An energy chain, 200 mm wide, lies beside a robot track, and this is the middle length of its tray, between joints 2,400 mm apart. Measured from the left joint and the tray's middle line, M6 screws hold it to brackets at 319, 1,099 and 1,879 mm, 60 to either side. The chain's fixed end is bolted on at 781 and 836 mm, 55 to either side, a lid at 940 and 1,740, 104 to either side, and a socket panel beneath at 390 and 560, 60 to either side. Seven cables in a row 140 mm wide, the thickest 22 mm, turn down through the floor at 950 mm. A bought edge strip, which grips 3 mm sheet and takes up 1.5 mm on each side, lines the opening there. On the bed's side a guard passes over, 94 mm above the tray's underside. Chain and cables weigh up to 15 kg per metre. Sixty a year.

The chain needs a floor to lie on and walls to keep it in line, so a plain channel does the job: S235 sheet, 3 mm, laser cut flat and folded twice. Between brackets 780 mm apart it sags less than 0.01 mm under the chain.

It is 250 mm wide outside, which leaves the chain 22 mm on each side. The wall toward the bed is 90 mm high, so the guard clears it by 4 mm. Nothing passes over the other wall, which rises to 113 mm.

The length is 2,398 mm, to leave a 2 mm seam.

The cables leave through a window of 100 x 160 mm with 10 mm corners. It is 20 mm wider than their row and long enough for the thickest one to bend down. Its edge stays as the laser leaves it and would chafe them, so the edge strip must be on before they are laid; that still leaves their row 17 mm of room. All 18 screw holes are 6.6 mm and cut by the laser with the outline. The walls' top edges are broken, since fitters reach over them.

The model, in FreeCAD:

```python
"""Feed tray."""

import math

import FreeCAD as App
import Part
from FreeCAD import Vector

CLEAR = {4: 4.5, 5: 5.5, 6: 6.6, 8: 9, 10: 11, 12: 13.5, 16: 17.5, 20: 22}
SEAM = 2
EDGE_BREAK = 0.4


def row(count, pitch):
    """Evenly spaced places about zero."""
    return [(k - (count - 1) / 2) * pitch for k in range(count)]


def grid(xs, ys):
    return [(x, y) for x in xs for y in ys]


STATIONS = row(8, 780)
LINK_H = 64
TRAY_W = 250
TRAY_H = 113
TRAY_T = 3
TRAY_R = 3
TRAY_Z = 172
TRAY_NEAR_H = 90  # this wall passes under the pinion guard
TRAY_JOINTS, TRAY_YS, TRAY_SLOT = (-2940, -540, 1860, 2970), row(2, 120), (410, 100, 160)
LID_SCREWS = grid([x + 1600 for x in row(4, 800)], row(2, 208))
BRACKET_XS = [x + 140 for x in STATIONS]
BRACKET_W = 45
CHAIN_START = (101, TRAY_Z + TRAY_T + LINK_H / 2)
END_YS = row(2, 110)
FIXED_XS = (140, 195)
FEED_SCREWS = grid((-150, 20), TRAY_YS)


def about(size, middle=0):
    return middle - size / 2, middle + size / 2


def skin(inset, radius):
    """One face of the tray's section, from the top of the near wall to the top of the far wall."""
    y = TRAY_W / 2 - inset
    flat = y - radius
    rise = inset + radius
    d = radius * math.sqrt(0.5)
    near_top, near_bend = Vector(0, -y, TRAY_NEAR_H), Vector(0, -y, rise)
    near_floor, far_floor = Vector(0, -flat, inset), Vector(0, flat, inset)
    far_bend, far_top = Vector(0, y, rise), Vector(0, y, TRAY_H)
    curves = [
        Part.LineSegment(near_top, near_bend),
        Part.Arc(near_bend, Vector(0, -flat - d, rise - d), near_floor),
        Part.LineSegment(near_floor, far_floor),
        Part.Arc(far_floor, Vector(0, flat + d, rise - d), far_bend),
        Part.LineSegment(far_bend, far_top),
    ]
    return [curve.toShape() for curve in curves]


def break_rim(sheet, length, edge):
    """Chamfers the cut rim of the folded piece on both its faces."""
    rim = []
    for e in sheet.Edges:
        c = e.CenterOfMass
        at_end = min(abs(c.x), abs(c.x - length)) < 0.01
        at_top = c.z > TRAY_NEAR_H - 0.01
        # the short edges across the thickness stay sharp
        if e.Length > TRAY_T + 0.01 and (at_end or at_top):
            rim.append(e)
    return sheet.makeChamfer(edge, rim)


TRAY_LENGTHS = [end - start - SEAM for start, end in zip(TRAY_JOINTS, TRAY_JOINTS[1:])]
BRACKET_ROW = BRACKET_W - 16
TRAY_SCREWS = grid([x + BRACKET_ROW for x in BRACKET_XS], TRAY_YS)
TRAY_BOLTS = grid([CHAIN_START[0] + x for x in FIXED_XS], END_YS) + LID_SCREWS  # for the chain's fixed end and the lid
FEED_WINDOW = about(TRAY_SLOT[1], TRAY_SLOT[0] - TRAY_JOINTS[1]), about(TRAY_SLOT[2])
FEED_WINDOW_R = 10


def on_tray(k, spots):
    """The spots that fall on the k-th length, in its coordinates."""
    start, end = TRAY_JOINTS[k:k + 2]
    return [(x - start, y) for x, y in spots if start < x < end]


k = 1
length = TRAY_LENGTHS[k]

# Folded sheet
outer = skin(0, TRAY_R + TRAY_T)
inner = skin(TRAY_T, TRAY_R)
far_tip = Part.makeLine(Vector(0, TRAY_W / 2, TRAY_H), Vector(0, TRAY_W / 2 - TRAY_T, TRAY_H))
near_tip = Part.makeLine(Vector(0, -TRAY_W / 2 + TRAY_T, TRAY_NEAR_H), Vector(0, -TRAY_W / 2, TRAY_NEAR_H))
profile = Part.Face(Part.Wire(outer + [far_tip] + inner[::-1] + [near_tip]))
tray = profile.extrude(Vector(length, 0, 0))

# Screw holes
cutters = [
    Part.makeCylinder(CLEAR[6] / 2, TRAY_T + 2, Vector(x, y, -1))
    for x, y in on_tray(k, TRAY_SCREWS + TRAY_BOLTS + FEED_SCREWS)
]

(x0, x1), (y0, y1) = FEED_WINDOW
window = Part.makeBox(x1 - x0, y1 - y0, TRAY_T + 2, Vector(x0, y0, -1))
corners = [e for e in window.Edges if abs(e.Vertexes[0].Z - e.Vertexes[-1].Z) > 1]
cutters.append(window.makeFillet(FEED_WINDOW_R, corners))  # the cables leave downward

tray = tray.cut(cutters)
result = break_rim(tray, length, EDGE_BREAK)
Part.show(result)
```
